Six of these windings, one per tooth, drive a 24 V motor to 20,000 rpm; two in series make a phase and the phases meet in a star, so 6,000 are wound a year. The insulated tooth is 4.4 mm wide with round ends of 2.2 mm radius that begin 1 mm beyond a 19.95 mm stack, and wire may lie from 9.3 to 13.3 mm from the motor's axis. Each turn per coil adds about 0.85 mV·s/rad between the motor's leads. The neighbouring tooth stands at 60°, and a needle 1.6 mm wide must pass between finished coils. The start enters by a slit in the outer cheek, and both tails leave at the rear. Rated current is 14 A.

The speed fixes the turns: 24 V at 20,000 rpm wants about 11 mV·s/rad, and 11 / 0.85 gives 13. Resistance then asks for the thickest wire that fits. I use enamelled copper of 0.8 mm, wound straight on to the tooth.

Four wires at 0.87 mm pitch, plus the half pitch by which the next layer shifts, take 3.9 mm of the 4.0 mm available. Three nested layers of four and one turn on top make up the thirteen, and leave a 2.2 mm lane to the next coil for the needle.

The wire steps from turn to turn at the rear end only, so the straight sides stay parallel in the slot. The coil holds about 0.87 m of wire, or 0.030 ohm cold. At 14 A that is 28 A/mm², so it depends on good cooling.

The model, in OpenSCAD:

```openscad
// Coil.

$fn = 96;

SHEET_T = 0.35;
SHEETS = 57;  // stacked to height, within half a sheet
TOOTH_W = 4;
YOKE_FACE = 13.5;
LINER_T = 0.2;
INSULATOR_T = 1;
CHEEK_H = 5.5;
// IEC 60317, grade 1
WIRE_D = 0.8;
WIRE_PITCH = 0.87;
ENAMEL = 0.025;
TURNS = [[0, 0], [0, 1], [0, 2], [0, 3], [1, 3], [1, 2], [1, 1], [1, 0], [2, 0], [2, 1], [2, 2], [3, 1], [2, 3]];  // [layer, place]
CROSSING_RISES = [0, 0, 0, 0.4, 1, 0.3, 0.2, 0.6, 1.2, 0.8, 1.4, 2.1];  // how far each rear end turn rides up on those that it crosses
// the start's S from the slit into the slot
START_BEND_R = 1.7;
START_BEND = 45;
STACK_L = SHEETS * SHEET_T;
REARWARD = [0, 0, -1];
FORWARD = [0, 0, 1];

// The wire's way round the tooth on +x, about the middle of the stack: its start, each bend as [from, heading, to], its finish.
// It steps from turn to turn and from layer to layer at the rear end, where both tails stand.
end = STACK_L / 2 + INSULATOR_T;
u = YOKE_FACE - LINER_T - WIRE_PITCH / 2;
v = TOOTH_W / 2 + LINER_T + ENAMEL + WIRE_D / 2;

// A turn's leg on the +y side of the tooth, at height z; side = -1 for the other leg
function leg(turn, side, z) = [
    u - (turn[1] + turn[0] % 2 / 2) * WIRE_PITCH,
    side * (v + turn[0] * WIRE_PITCH * sqrt(3) / 2),
    z
];

// The start comes down the outer cheek's slit, and steps into the corner of the first slot
foot = [u, -v, -end];
half_s = [cos(START_BEND) - 1, 0, sin(START_BEND)] * START_BEND_R;
knee = foot - half_s * 2;

start = [knee[0], knee[1], -end - CHEEK_H];
bends = [
    [knee, FORWARD, foot - half_s],
    [foot - half_s, [-sin(START_BEND), 0, cos(START_BEND)], foot],
    [[u, -v, end], FORWARD, [u, v, end]],
    for (i = [1 : len(TURNS) - 1])
        let (rear = -end - CROSSING_RISES[i - 1])
        each [
            [leg(TURNS[i - 1], 1, rear), REARWARD, leg(TURNS[i], -1, rear)],
            [leg(TURNS[i], -1, end), FORWARD, leg(TURNS[i], 1, end)]
        ]
];
finish = leg(TURNS[len(TURNS) - 1], 1, -end - CHEEK_H);

// Stations [point, heading] along the arc that leaves begin on the heading and ends at to
function tangent_arc(begin, heading, to, first = 0) =
    let (
        chord = to - begin,
        across = chord - (chord * heading) * heading,
        side = across / norm(across),
        r = chord * chord / (2 * (chord * side)),
        angle = 2 * atan2(chord * side, chord * heading),
        steps = round($fn * angle / 360)
    )
    [for (i = [first : steps])
        let (a = angle * i / steps)
        [begin + r * (sin(a) * heading + (1 - cos(a)) * side),
         cos(a) * heading + sin(a) * side]];

// Turns the normal n with the heading, from t1 to t2, without twist
function carry(n, t1, t2) = n - (n * t2) / (1 + t1 * t2) * (t1 + t2);

// Sweeps a circle along stations of [point, heading]
module sweep_circle(r, way) {
    last = len(way) - 1;
    normals = [for (i = 0, n = [1, 0, 0]; i <= last;
                    n = carry(n, way[i][1], way[min(i + 1, last)][1]), i = i + 1) n];
    points = [for (i = [0 : last])
        let (n = normals[i], b = cross(way[i][1], n))
        for (j = [0 : $fn - 1])
            let (a = 360 * j / $fn)
            way[i][0] + r * (cos(a) * n + sin(a) * b)];
    faces = [
        [for (j = [0 : $fn - 1]) j],
        for (i = [0 : last - 1], j = [0 : $fn - 1])
            let (k = (j + 1) % $fn)
            [i * $fn + j, (i + 1) * $fn + j, (i + 1) * $fn + k, i * $fn + k],
        [for (j = [$fn - 1 : -1 : 0]) last * $fn + j]
    ];
    polyhedron(points, faces, convexity = 20);
}

way = [
    [start, FORWARD],
    for (i = [0 : len(bends) - 1])
        let (joined = i > 0 && bends[i][0] == bends[max(i - 1, 0)][2])
        each tangent_arc(bends[i][0], bends[i][1], bends[i][2], joined ? 1 : 0),
    [finish, REARWARD]
];

sweep_circle(WIRE_D / 2, way);
```
